- This link makes the outer segment of a prosthetic finger bend as the knuckle turns through 90°.
- Datum: the centre of the knuckle-end pin; X runs to the other pin, 45.1 mm away, Z to the back of the finger.
- Knuckle-end pin: bronze, 4.96 mm. Outer pin: bronze, 2.5 mm, pressed into the outer segment.
- Side room: 1.4 mm between a fixed plate and the moving spine.
- Knuckle axle, 3 mm: crosses the link's plane at (4.4, −3.3) with the finger shut.
- Fixed knuckle block: one corner reaches (16.0, −0.4) in the link's plane with the finger shut.
- Middle joint's axle, 4 mm: crosses it at (41.2, 3.1) with the finger open.
- Load: 650 N of tension, when an open fingertip is pushed back.
- Open to dust and splashes. 1,200 a year.

The load is high for a part that may be barely a millimetre thick, so I cut it from hard-rolled 301 strip, 1.2 mm, which leaves 0.2 mm of side play in all.

A straight bar as wide as this one's 4.4 mm, laid from pin to pin, would hit both axles and the block's corner. The link therefore bows up to 2.2 mm near the knuckle, to pass over the knuckle axle and that corner when shut, and dips 1.2 mm near the outer pin, to pass under the other axle when open. There the gap is 0.3 mm; at the block's corner it is 0.35 mm.

The bow costs bending. At the 3 mm waist the stress is 650 / 3.6 + 650 × 1.2 / 1.8 = 610 MPa, against about 1,400 for the strip.

The large eye has a 3.7 mm radius round a 5 mm hole, and 1.5 mm fillets lead into the bar. Laser cutting gives the outline. Both eyes are then reamed in one jig, because their spacing sets the finger's bend.

The part in build123d (millimetres):

```python
"""Finger link. The origin is on the knuckle-end pin's axis, in the finger's middle plane; the link lies beside it, at Y -4.3 to -3.1."""

import math
from build123d import *

RUN = 0.05
LINK_Y = (-4.3, -3.1)
FINGER_BAR = {"joint": (45, 0), "crank": (5.5, 45), "rocker": (5, -40), "open": 8}  # link pins as radius and angle
CRANK_D = 5
CRANK_EYE_R = 3.7
LINK_PIN_D = 2.5


def polar(radius, angle, about=(0, 0)):
    return (about[0] + radius * math.cos(math.radians(angle)), about[1] + radius * math.sin(math.radians(angle)))


def figure(corners):
    """A face through the corners (u, v), or (u, v, radius) for a rounded one."""
    edges, ends = [], []
    for before, corner, after in zip(corners[-1:] + corners[:-1], corners, corners[1:] + corners[:1]):
        p = Vector(*corner[:2])
        if len(corner) == 2:
            ends.append((p, p))
            continue
        a, b = (Vector(*before[:2]) - p).normalized(), (Vector(*after[:2]) - p).normalized()
        half = math.acos(a.dot(b)) / 2
        ends.append((p + a * corner[2] / math.tan(half), p + b * corner[2] / math.tan(half)))
        edges.append(Edge.make_three_point_arc(ends[-1][0], p + (a + b).normalized() * corner[2] * (1 / math.sin(half) - 1), ends[-1][1]))
    edges += [Edge.make_line(a[1], b[0]) for a, b in zip(ends, ends[1:] + ends[:1])]
    face = Face(Wire(edges))
    return face if face.normal_at().Z > 0 else -face


def chain(*circles):
    """Circles (u, v, radius), each joined to the next by their tangents."""
    with BuildSketch() as sketch:
        for u, v, r in circles:
            with Locations((u, v)):
                Circle(r)
        for (u, v, r), (s, t, q) in zip(circles, circles[1:]):
            way, spread = math.degrees(math.atan2(t - v, s - u)), math.degrees(math.acos((r - q) / math.hypot(s - u, t - v)))
            add(figure([polar(r, way - spread, (u, v)), polar(q, way - spread, (s, t)), polar(q, way + spread, (s, t)), polar(r, way + spread, (u, v))]))
    return sketch.sketch.face()


def rod(d, start, end):
    way = Vector(end) - Vector(start)
    return Solid.make_cylinder(d / 2, way.length, Plane(start, z_dir=way))


def cross_hole(d, at, y0=-12, y1=12):
    return rod(d, (at[0], y0, at[1]), (at[0], y1, at[1]))


def cut(*shapes):
    for shape in shapes:
        add(shape, mode=Mode.SUBTRACT, clean=False)


def link_pins(bar):
    """The link's two pins with the finger open."""
    return polar(*bar["crank"]), polar(bar["rocker"][0], bar["rocker"][1] - bar["open"], bar["joint"])


def link_length(bar):
    return math.dist(*link_pins(bar))


length = link_length(FINGER_BAR)
with BuildPart() as link:
    with BuildSketch(Plane.XZ.offset(-LINK_Y[1])) as side:
        add(chain((0, 1, 2.5), (16, 2.2, 2.2), (length - 8, -1.2, 1.5), (length - 4.2, -1.1, 1.5), (length, 0, 2.1)))
        Circle(CRANK_EYE_R)
        fillet([corner for corner in side.vertices() if corner.X > 0 and abs(math.hypot(corner.X, corner.Y) - CRANK_EYE_R) < 0.01], 1.5)
    extrude(amount=LINK_Y[1] - LINK_Y[0])
    cut(cross_hole(CRANK_D, (0, 0)), cross_hole(LINK_PIN_D + RUN, (length, 0)))

result = link.part
```
